- End stop for the turning axis of a heavy robot. It hangs from the turning frame and is pushed aside by a fixed lug, so that the robot gets a full circle.
- Pivot: a 32 mm shoulder with 26 mm between the frame's boss and the screw's head.
- It swings 42° each way until a shoulder on the frame backs it, from the pivot to 60 mm along it. The shoulders can be set to suit its width.
- The lug's top lies 105 mm below the pivot and meets the swung pin 114 mm along it.
- Free height below the pivot: 240 mm.
- Force square to the pin at the drive's peak: 70 kN. In a worse crash the pin should give way before the castings do, whose shoulders stand 280 kN.
- Outdoor-like wet and dirt; 400 a year.

The pin is a short cantilever: held up to 60 mm, loaded at 114. The moment is 70 kN × 54 mm = 3.8 kNm.

A bar 60 mm wide and 25 thick has a modulus of 25 × 60² / 6 = 15,000 mm³, so it sees 252 MPa. S355 would hold that without yielding, but it can be too strong. At this thickness it yields at 345 MPa or more, so fully plastic it would fold at 1.5 × 15,000 × 345 / 54 = 144 kN at the least. That puts 144 × 114 / 60 = 274 kN on the frame's shoulder, only just within the 280 kN it stands. Plate that yields at 400 MPa, which is still sound S355, would fold at 167 kN and put 317 kN there, so the casting might break before the pin bends.

The plate is therefore S275, ordered with a mill certificate that shows a yield of no more than 330 MPa. It yields at 265 MPa or more, above the 252 MPa it sees, and begins to fold at 1.5 × 15,000 × 330 / 54 = 138 kN at the most, with 261 kN on the shoulder. So the cheap piece is the one that bends first.

The thickness leaves 1 mm of play in the 26 mm gap, and the 32.5 mm hole turns freely on the shoulder. From pivot to the centre of the round tip is 170 mm. At 42° the tip still hangs 51 mm below the lug's top, so it cannot ride over.

The outline is laser-cut from plate, the hole drilled, and the piece zinc plated so that it keeps swinging by its own weight.

The part in CadQuery (millimetres):

```python
"""Stop pin."""

import cadquery as cq

PIVOT_D = 32
# Of S275 plate, certified to yield at no more than 330 MPa, so that the pin bends before the frame's shoulders break
STOP_PIN, STOP_PIN_THICK = [(0, 0, 30), (0, -170, 30)], 25

(_, y0, r), (_, y1, _) = STOP_PIN

plate = (
    cq.Workplane("XY")
    .center(0, (y0 + y1) / 2)
    .slot2D(y0 - y1 + 2 * r, 2 * r, 90)
    .extrude(STOP_PIN_THICK)
)

result = plate.cut(cq.Workplane("XY").circle((PIVOT_D + 0.5) / 2).extrude(STOP_PIN_THICK))
```
